Hold a standard steering servo on the floor of a small indoor robot car, and shield its front end from knocks. All sizes run from the floor's face, on the centreline at the front axle. The servo lies with its shaft to the rear: body 40 wide and 20 high, centred 14.5 up, reaching 27 ahead of its ears. The ears' front faces stand 3 ahead of the axle, with M3 holes on 49 x 10.

The floor has M3 threads at ±25.5, 25 and 15.6 ahead. Hexagon pillars, 5 across flats, stand at ±25, 36.2 ahead, and posts of the same size at ±35, 18.5 ahead. The steering link pulls sideways, 32.5 up and 26.5 behind the ears' faces: 54 N in a knock, up to 120 N if a wheel jams. We build 3,000 a year.

A single strip of 2 mm 5052-H32, laser cut and bent twice to a 2 mm inside radius, gives the shield in front, the floor and two uprights behind. The uprights are 8.5 mm wide and leave a 41 mm opening for the 40 mm body. That opening runs 1 mm past the bend into the floor, so each upright folds cleanly. The servo hangs by its four ear screws, 2.5 mm clear of the bracket's floor.

The floor is 58 mm wide to take the screws at ±25.5, and stays inside the posts. Ahead of them the sheet narrows to 42 mm to pass between the pillars. The shield is 26.5 mm high, covers the whole end of the servo, and has ten 2.8 mm holes. The lowest start 3.1 mm above the bend, so that they stay round.

The link's pull tries to peel one upright off the floor. In 1.5 mm sheet I estimate some 125 MPa at 54 N, under the 193 MPa yield. At 120 N that becomes some 278 MPa, 44% over yield, so such uprights would bend if a wheel jams. The 2 mm sheet brings the stress at 120 N down to some 156 MPa, 19% under yield. A jammed wheel has to be tested even then.

The part in build123d (millimetres):

```python
"""Nose bracket. The car floor's face is at z = PAN_Z, the front axle at y = 0, and -y points ahead."""

from build123d import *

T = 2  # uprights of 1.5 would bend if a wheel jams
BEND_R = 2
CLEAR = {1.6: 1.8, 2: 2.4, 2.5: 2.9, 3: 3.4, 4: 4.5}  # clearance holes
PAN_Z = 20
POST_L = 25
PLATE_Z = PAN_Z + POST_L + 1.5  # the upper face of the 1.5 mm plate on the posts
BRACKET_Y, EAR_Y = -36, -3
BRACKET_SCREWS = [(s * 25.5, y) for s in (1, -1) for y in (-25, -15.6)]
SERVO_Z = 34.5
EAR_HOLES = [(s * 24.5, SERVO_Z + dz) for s in (1, -1) for dz in (5, -5)]  # standard servo, 49 x 10
FRONT_VIEW = Plane.XZ
SIDE_VIEW = Plane.YZ


def outline(corners, plane=Plane.XY):
    """A closed sketch through corners (u, v), or (u, v, radius) where it is rounded."""
    with BuildSketch(plane) as sketch:
        Polygon(*[c[:2] for c in corners], align=None)
        for u, v, *radius in corners:
            if radius:
                fillet(sketch.vertices().sort_by_distance((u, v, 0))[0], radius[0])
    return sketch.sketch


def both_sides(corners):
    """The corners of a symmetric outline, from those of one half."""
    return corners + [(-u, *rest) for u, *rest in reversed(corners)]


def folded(line, plane):
    """The section of a bent sheet. line is one of its faces; the metal lies to its left."""
    points = [Vector(p) for p in line]
    lefts = [Vector(0, 0, 1).cross(b - a).normalized() for a, b in zip(points, points[1:])]
    near, far = [line[0]], [tuple(points[0] + lefts[0] * T)[:2]]
    for point, a, b in zip(points[1:], lefts, lefts[1:]):
        radii = (BEND_R + T, BEND_R) if a.cross(b).Z > 0 else (BEND_R, BEND_R + T)
        mitre = point + (a + b) * (T / (1 + a.dot(b)))
        near.append((point.X, point.Y, radii[0]))
        far.append((mitre.X, mitre.Y, radii[1]))
    return outline(near + [line[-1], tuple(points[-1] + lefts[-1] * T)[:2]] + far[::-1], plane)


def circles(d, places, plane=Plane.XY):
    with BuildSketch(plane) as sketch:
        with Locations(*places):
            Circle(d / 2)
    return sketch.sketch


def level(z):
    return Plane.XY.offset(z)


def across(y):
    """The plane at y, with u along x and v along z."""
    return FRONT_VIEW.offset(-y)


def pierce(sketch, reach=2 * T):
    """Cuts a sketch through the sheet that it lies on."""
    extrude(sketch, reach, both=True, mode=Mode.SUBTRACT)


def trim(sketch):
    """Keeps what lies inside an outline."""
    extrude(sketch, 200, both=True, mode=Mode.INTERSECT)


fold = T + BEND_R
with BuildPart() as bracket:
    extrude(folded([(BRACKET_Y, PLATE_Z), (BRACKET_Y, PAN_Z), (EAR_Y, PAN_Z), (EAR_Y, SERVO_Z + 10)], SIDE_VIEW), 29, both=True)
    plan = [(21, BRACKET_Y - 1), (21, -31, 1), (29, -29, 2), (29, EAR_Y + 1), (20.5, EAR_Y + 1), (20.5, EAR_Y - fold - 1, 0.75)]
    trim(outline(both_sides(plan)))
    pattern = [(s * x, 35.5) for s in (1, -1) for x in (3, 10, 17)] + [(x, 35.5 + z) for x in (10, -10) for z in (7, -7)]  # clear of the bend
    pierce(circles(2.8, pattern, across(BRACKET_Y)))
    pierce(circles(CLEAR[3], EAR_HOLES, across(EAR_Y)))
    pierce(circles(CLEAR[3], BRACKET_SCREWS, level(PAN_Z)))

result = bracket.part
```
